- Carries a landing skid's push into the body of a 1.4 kg survey aircraft.
- Datum: y aft from the nose, z up from the body's parting plane.
- Above: a 2 mm floor with its underside at z = -18. It can be slotted at y = 110 and 183.
- Below: a thin belly skin, its inside at about z = -37 at y = 170, -39 at y = 238 and -33.5 at y = 277. The skid's sole runs from y = 188 to 288.
- Two bulkheads, 2 mm thick, cross it at y = 170 and 277 and must stay in one piece.
- A camera window's ring on the inboard side leaves 9 mm to the skid's centre plane. Above z = -30 the camera's lens leaves only 4 mm.
- Load: 350 N upward, spread along the sole.
- Two in each aircraft, 300 a year, as light as the load allows.

The load is vertical and the room is tall and narrow, so a plate on edge suits it. I cut it by laser from 2 mm plywood. Its lower edge follows the belly, so the push enters along all but the last 10 mm of the sole.

At the first bulkhead the beam has a slot open at the top, and at the second a step in its end. Both slide up into slots open at the bottom of the bulkheads. Two tabs, 10 mm long, enter the floor.

Between the bulkheads the beam spans 107 mm. The bending is 350 x 107 / 8 = 4,700 N·mm. The beam is about 20.6 mm deep there and has lightening slots 10 mm high, which leaves a section modulus of 125 mm³ and a stress of 37 MPa. Birch plywood carries that along its face grain, and the floor and skin bonded to the edges help.

The weak spot is the step at the rear. Only 5.4 mm of the beam passes under the bulkhead there, and half the load gives 175 / (2 x 5.4) = 16 MPa in shear, where birch plywood bears about 10. The step alone does not hold. So I bond the beam's end with epoxy fillets with 4 mm legs on both sides, against the bulkhead's front face from floor to belly. They grip 2 x 4 x 15.4 = 123 mm² of the beam, which brings the glue to 1.4 MPa; the face veneer bears about 2 even across its grain. The fillets are laid when the frame is glued up, before the belly skin closes the corner, and add 0.3 g to each beam. The program draws the plywood alone.

The slots lie at mid-depth, where bending stress is lowest. The beam runs forward to y = 72 and stiffens the floor there too.

CAD program (build123d, mm):

```python
"""Floor beam. Takes a skid's push straight up to the floor and both bulkheads. Epoxy fillets on both sides spread its foot over the skid's width, and others with 4 mm legs bond its rear end to the main bulkhead.
The plate is drawn lying flat: its x runs aft from the nose and its y up from the parting plane."""

import math
from bisect import bisect
from build123d import *

ROOT_X = 158
ROOT_LE = 156.5
LE_SWEEP = 28
TE_SWEEP = 16
TE_CURVE = [(0, 430), (20, 415), (40, 402), (60, 392), (100, 378), (140, 368), (165, 364), (185, 363.5), (205, 367), (230, 374)]
THICKNESS, BLUNTNESS, CAMBER, REFLEX_AT = 0.11, 0.35, 0.38, 0.9  # reflexed wing section
POD = [  # y, half width, crown, belly
    (22, 35, 21, 17), (57, 48, 32, 32), (112, 63, 44, 46), (192, 73, 58, 56),
    (272, 81, 56, 47), (322, 81, 37, 33), (372, 78, 19, 20), (432, 70, 8, 10)]
POD_SHOULDER, POD_FADE, POD_BLEND = 100, 50, 33  # lean of the flanks, run-out to the trailing edge, fillet to the wing
POD_GONE = 140  # from here outward the body is plain wing
BELLY = [(0, 32), (100, 35), (160, 37), (215, 40), (250, 38.5), (280, 33.5), (310, 27), (350, 22.5), (390, 24), (432, 30)]  # y and depth of the flat that carries the skids
CHINE = 6  # blend from the flat to the flanks
TAIL_Y, TAIL_HALF, TAIL_RISE, TAIL_LONG = 416, 21, 13, 70  # motor fairing
SKIN = 0.5
RIM_GAP = 0.08
BOND = SKIN + 0.19  # depth under the outside at which frames and fittings are bonded


def tan(degrees):
    return math.tan(math.radians(degrees))


def steps(a, b, count):
    return [a + (b - a) * k / count for k in range(count + 1)]


def ease(t):
    t = min(max(t, 0), 1)
    return t * t * (3 - 2 * t)


def faired(points):
    """The curve of a batten through the points, as a function."""
    xs, ys = zip(*points)
    h, bend = [b - a for a, b in zip(xs, xs[1:])], [0.0] * len(xs)
    for _ in range(50):
        for i in range(1, len(h)):
            kink = (ys[i + 1] - ys[i]) / h[i] - (ys[i] - ys[i - 1]) / h[i - 1]
            bend[i] = (6 * kink - h[i - 1] * bend[i - 1] - h[i] * bend[i + 1]) / (2 * (h[i - 1] + h[i]))

    def at(x):
        i = min(max(bisect(xs, x) - 1, 0), len(h) - 1)
        b = (x - xs[i]) / h[i]
        a = 1 - b
        return a * ys[i] + b * ys[i + 1] + ((a**3 - a) * bend[i] + (b**3 - b) * bend[i + 1]) * h[i] ** 2 / 6

    return at


POD_ROWS = [(0, *POD[0][1:]), *POD]
pod_width_squared = faired([(0, 0), *[(y, half**2) for y, half, _, _ in POD]])
pod_aspect = faired([(y, (crown + belly) / 2 / half) for y, half, crown, belly in POD_ROWS])
pod_bias = faired([(y, (crown - belly) / (crown + belly)) for y, _, crown, belly in POD_ROWS])
belly_flat = faired(BELLY)
te_curve = faired([*TE_CURVE, *[(TE_CURVE[-1][0] + run, TE_CURVE[-1][1] + run * tan(TE_SWEEP)) for run in range(30, 420, 30)]])


def rounded_x(x, radius=20):
    """Distance from the centre line, rounded off there so that both halves meet without a crease."""
    return abs(x) if abs(x) > radius else (radius + x * x / radius) / 2


def wing_le(x):
    return ROOT_LE + (rounded_x(x) - ROOT_X) * tan(LE_SWEEP)


def trailing(x):
    return te_curve(rounded_x(x))


def foil_squared(s, chord):
    """Square of the wing's half thickness at the share s of its chord; negative ahead of it."""
    rest = 1 - min(max(s, 0), 1)
    return s * (1.3 * THICKNESS * chord * rest * (1 + BLUNTNESS * rest**6)) ** 2


def foil_bias(s):
    """The share by which camber raises the upper skin and flattens the lower."""
    return CAMBER * math.tanh(3 * math.sqrt(s)) * (1 - (s / REFLEX_AT) ** 4)


def depth_squared(x, y):
    """Square of the half thickness of wing and pod, blended."""
    le, te = wing_le(x), trailing(x)
    wing = foil_squared((y - le) / (te - le), te - le)
    if abs(x) > POD_GONE:
        return wing
    pod = (pod_aspect(y) * math.tanh((te - y) / POD_FADE)) ** 2 * (pod_width_squared(y) - x * x) / (1 + (x / POD_SHOULDER) ** 2)
    blend = (POD_BLEND * math.tanh((te - y) / POD_FADE / 2)) ** 2 * ease((POD_GONE - abs(x)) / POD_FADE) + 1e-9
    return max(wing, pod) + max(blend - abs(wing - pod), 0) ** 3 / (6 * blend**2)


def height(x, y, side):
    """Distance of the outside from the parting plane."""
    s = min(max((y - wing_le(x)) / (trailing(x) - wing_le(x)), 0), 1)
    winged = ease((abs(x) - 30) / 75)
    bias = winged * foil_bias(s) * ease(3 * winged - 2 + 10 * s) + (1 - winged) * pod_bias(y)
    tail = TAIL_RISE * ease(0.88 - (TAIL_Y - y) / TAIL_LONG) * max(1 - (x / (TAIL_HALF + abs(TAIL_Y - min(y, TAIL_Y)) / 2)) ** 2, 0) ** 1.5
    full = RIM_GAP + math.sqrt(max(depth_squared(x, y), 0)) * (1 + side * bias) + SKIN * s * s + tail
    if side > 0 or abs(x) > POD_GONE:
        return full
    return min(full, belly_flat(y)) - max(CHINE - abs(full - belly_flat(y)), 0) ** 3 / (6 * CHINE**2)


def normal(x, y, side, e=1e-4):
    rise_x, rise_y = height(x + e, y, side) - height(x - e, y, side), height(x, y + e, side) - height(x, y - e, side)
    return Vector(-rise_x, -rise_y, side * 2 * e).normalized()


def level(x, y, side=1, inset=0.0):
    """z of the face that lies inset under the outside."""
    return side * (height(x, y, side) - inset / abs(normal(x, y, side).Z))


def curve(points):
    return Edge.make_spline([Vector(p) for p in points], parameters=list(range(len(points))))


def band(first, second):
    """The flat face between two curves."""
    return Face(Wire([curve(first), Edge.make_line(first[-1], second[-1]), curve(second[::-1]), Edge.make_line(second[0], first[0])]))


PLY, PLAY = 2, 0.2  # aircraft plywood; play of a tab in its slot
FRONT_BULKHEAD_Y = 170
MAIN_BULKHEAD_Y = 277
FLOOR_Z = -16
FLOOR_TAB = 10
BEAM_X, BEAM_FRONT, BEAM_TABS, BEAM_HALVING = 35.5, 72, (110, 183), -28  # keel beams from the floor down to the belly, over the skids


def upright(x, y, heading):
    """The plane of a plate that stands on the parting plane: its x runs along the heading, its y up."""
    along = Vector(1, 0, 0).rotate(Axis.Z, heading)
    return Plane((x, y, 0), x_dir=along, z_dir=along.cross(Vector(0, 0, 1)))


def rib_plane(x):
    return upright(x, 0, 90)


def edge_under_skin(plane, u0, u1, side, inset, thick=PLY):
    faces = lambda u: [plane.from_local_coords((u, 0, w)) for w in (-thick / 2, thick / 2)]
    return [(u, side * min(side * level(p.X, p.Y, side, inset) for p in faces(u))) for u in steps(u0, u1, max(round((u1 - u0) / 4), 6))]


def plate(outline, thick=PLY):
    with BuildPart() as flat:
        extrude(outline, amount=thick / 2, both=True)
    return flat.part


top, rear = FLOOR_Z - PLY, MAIN_BULKHEAD_Y + PLY / 2
belly = edge_under_skin(rib_plane(BEAM_X), BEAM_FRONT, rear, -1, BOND)
with BuildSketch() as outline:
    add(band(belly, [(y, top) for y, _ in belly]))
    with Locations(*[(y, top) for y in BEAM_TABS]):
        Rectangle(FLOOR_TAB, 2 * PLY)
    with Locations((FRONT_BULKHEAD_Y, BEAM_HALVING + 10), (MAIN_BULKHEAD_Y, BEAM_HALVING + 10)):
        Rectangle(PLY + PLAY, 20, mode=Mode.SUBTRACT)
    for y, long, high in ((104, 20, 7), (128, 18, 7), (198, 17, 10), (220, 17, 10), (242, 17, 10), (262, 13, 8)):
        with Locations((y, (top + level(BEAM_X, y, -1, BOND)) / 2)):
            SlotOverall(long, high, mode=Mode.SUBTRACT)

result = plate(outline.sketch)
```
